This part joins two neighbouring AA cells in series at one end of a toy's battery bay.

Requirements:
- 200,000 a year, two in each toy.
- Cells lie 14.8 mm apart, their axes 7.4 mm above the bay's floor.
- It drops into a pocket in the end wall: 25.9 mm wide and 0.6 mm deep, with lips that cover about 1 mm along each side edge. The cover closes the bay 14.9 mm above the floor.
- One cell's plus pole must be met 1.2 mm in front of the pocket's back face. At the other cell a coil spring of 4.6 mm outside diameter is welded on at the same distance; it presses with about 3.5 N.
- The floor is 1.6 mm thick, with a slot of 3 x 1.2 mm under the middle of the pocket. Free space lies below.
- It must stay in place with the cells out.
- 0.4 A running, 1 A at start.

The two poles need a conductor that is stiff, flat and easy to weld, so I stamp it from 0.4 mm DC01 strip and nickel plate it against corrosion at the contact points.

The plate is 25.8 x 14.6 mm: 0.1 mm of play in the pocket's width, and it ends below the cover. Two pips, 14.8 mm apart, rise 0.8 mm. With the strip's 0.4 mm they reach the required 1.2 mm. Their flat tops are 4.8 mm across, enough to seat the 4.6 mm spring; both are alike, so either can carry it.

A tag 2.4 mm wide and 5 mm long passes through the floor's slot. After fitting it is folded under the floor with an inner radius of 0.4 mm, which leaves a straight leg of about 2.7 mm. Without the fold the plate could slide out of its open pocket when the cells are removed.

The part in CadQuery (millimetres):

```python
"""Bridge contact. The pocket's back face is z = 0, with the cells toward +z; their axes are at y = 0, 7.4 above the bay's floor."""

import math
import cadquery as cq

SIDES = (1, -1)  # the two pips along x
CELL_PITCH = 14.8
BAY_WALL = 1.6
CONTACT_T, CONTACT_H, CONTACT_W, PIP_D, PIP_H, TAG_W, TAG_L = 0.4, 14.6, 11, 4.8, 0.8, 2.4, 5
CONTACT_R = 0.4


def beyond(way, at=(0, 0, 0)):
    """All that lies on that side of a plane."""
    return cq.Workplane(cq.Plane(origin=at, normal=way)).rect(800, 800).extrude(400)


def contact_outline(bridge):
    """Corners of a battery contact in the flat: x across the bay's end, y out of the bay."""
    w, h = (CONTACT_W + CELL_PITCH * bridge) / 2, CONTACT_H / 2
    tag = [(-TAG_W / 2, -h), (-TAG_W / 2, -h - TAG_L), (TAG_W / 2, -h - TAG_L), (TAG_W / 2, -h)]
    return [(w, -h), (w, h), (-w, h), (-w, -h), *tag]


def contact_pips(bridge):
    return [(s * CELL_PITCH / 2, 0) for s in SIDES] if bridge else [(0, 0)]


def contact(bridge):
    cone = cq.Solid.makeCone(PIP_D / 2 + PIP_H, PIP_D / 2, PIP_H)
    pips = cq.Workplane("XY").pushPoints(contact_pips(bridge)).eachpoint(cone)
    return (
        cq.Workplane("XY")
        .polyline(contact_outline(bridge))
        .close()
        .extrude(CONTACT_T)
        .edges("|Z")
        .fillet(CONTACT_R)
        .union(pips.translate((0, 0, CONTACT_T)))
        .cut(pips)
    )


def make_bridge_contact(folded=True):
    """Its tag is folded under the floor of the bay, so that it stays when the cells are out."""
    if not folded:
        return contact(True)
    straight, outer = BAY_WALL + 0.2 - CONTACT_R, CONTACT_R + CONTACT_T
    y, z = -CONTACT_H / 2 - straight, outer
    leg = TAG_L - straight - math.pi / 2 * (outer - CONTACT_T / 2)
    c = math.sqrt(0.5)
    tag = (
        cq.Workplane("YZ")
        .moveTo(y, z - outer)
        .threePointArc((y - outer * c, z - outer * c), (y - outer, z))
        .lineTo(y - outer, z + leg)
        .lineTo(y - CONTACT_R, z + leg)
        .lineTo(y - CONTACT_R, z)
        .threePointArc((y - CONTACT_R * c, z - CONTACT_R * c), (y, z - CONTACT_R))
        .close()
        .extrude(TAG_W / 2, both=True)
    )
    return contact(True).cut(beyond((0, -1, 0), (0, y, z))).union(tag)


result = make_bridge_contact()
```
